- One piece a year, to carry a fan-cooled oil cooler beside a vehicle's frame.
- Origin: centre of the cooler's four foot holes, at foot level.
- Cooler: 6 kg; M8 holes at x = ±55, y = ±120. Its two feet reach x = ±67 and y = ±138. The fan hangs out to x = -90, above foot level.
- Frame: a 50.8 mm square steel rail along y, from x = 115.2 to x = 166, top face level with this part's underside. It is the only support.
- Bumps: take three times the weight.
- Nuts must be reachable from below.
- Open to dust, lint and dew.

Three times 6 kg, acting 115 mm from the rail, gives 20 N m. A 300 mm wide S235 plate of 4.76 mm sees about 18 MPa. Thinner sheet would carry it too, but this thickness stays flat when it is welded along one edge.

The plate is 233 x 300 mm. It reaches 20 mm past the outer bolt holes, enough for the feet; the fan needs no support under it. At the rail it overlaps by 42.8 mm and leaves an 8 mm ledge for the weld.

Four 9 mm holes take M8 bolts. The nearest stand 60 mm from the rail's face, so a spanner has room below. Corners are rounded to 10 mm.

Laser cutting gives outline and holes in one go. At 300 mm long it still fits the tumbler for deburring, and it is painted after welding.

CAD program (build123d, mm):

```python
"""Cooler tray. Its underside is z = 0 here, so the cooler's feet, the brief's origin level, stand at z = 4.76."""

from build123d import *

Z = Vector(0, 0, 1)
CUT = Mode.SUBTRACT


def oblong(w, h):
    """Corners of a centred rectangle; its edges 0 to 3 face -y, +x, +y and -x."""
    return [(-w / 2, -h / 2), (w / 2, -h / 2), (w / 2, h / 2), (-w / 2, h / 2)]


TUBE = 50.8
HALF = TUBE / 2
PLATE_5 = 4.76
CLEAR = {3: 3.4, 4: 4.5, 5: 5.5, 6: 6.6, 8: 9, 10: 11, 12: 13.5}
SIDE_X = 279.4  # middle of the side members
INNER_X = SIDE_X - HALF
COOLER_X = -420
COOLER = (50, 300, 260)
COOLER_FEET = (110, 240)


def plate(t, outline, holes=(), r=0):
    """A flat plate on z = 0 from its corners, which are rounded to r. holes: (x, y, d)."""
    with BuildPart() as part:
        with BuildSketch() as blank:
            Polygon(*outline, align=None)
            if r:
                fillet(blank.vertices(), r)
            for x, y, d in holes:
                with Locations((x, y)):
                    Circle(d / 2, mode=CUT)
        extrude(amount=t, dir=Z)
    return part.part


left, half = -COOLER_FEET[0] / 2 - 20, COOLER[1] / 2
right = -INNER_X - 8 - COOLER_X

result = plate(PLATE_5, [(left, -half), (right, -half), (right, half), (left, half)], [(x, y, CLEAR[8]) for x, y in oblong(*COOLER_FEET)], r=10)
```
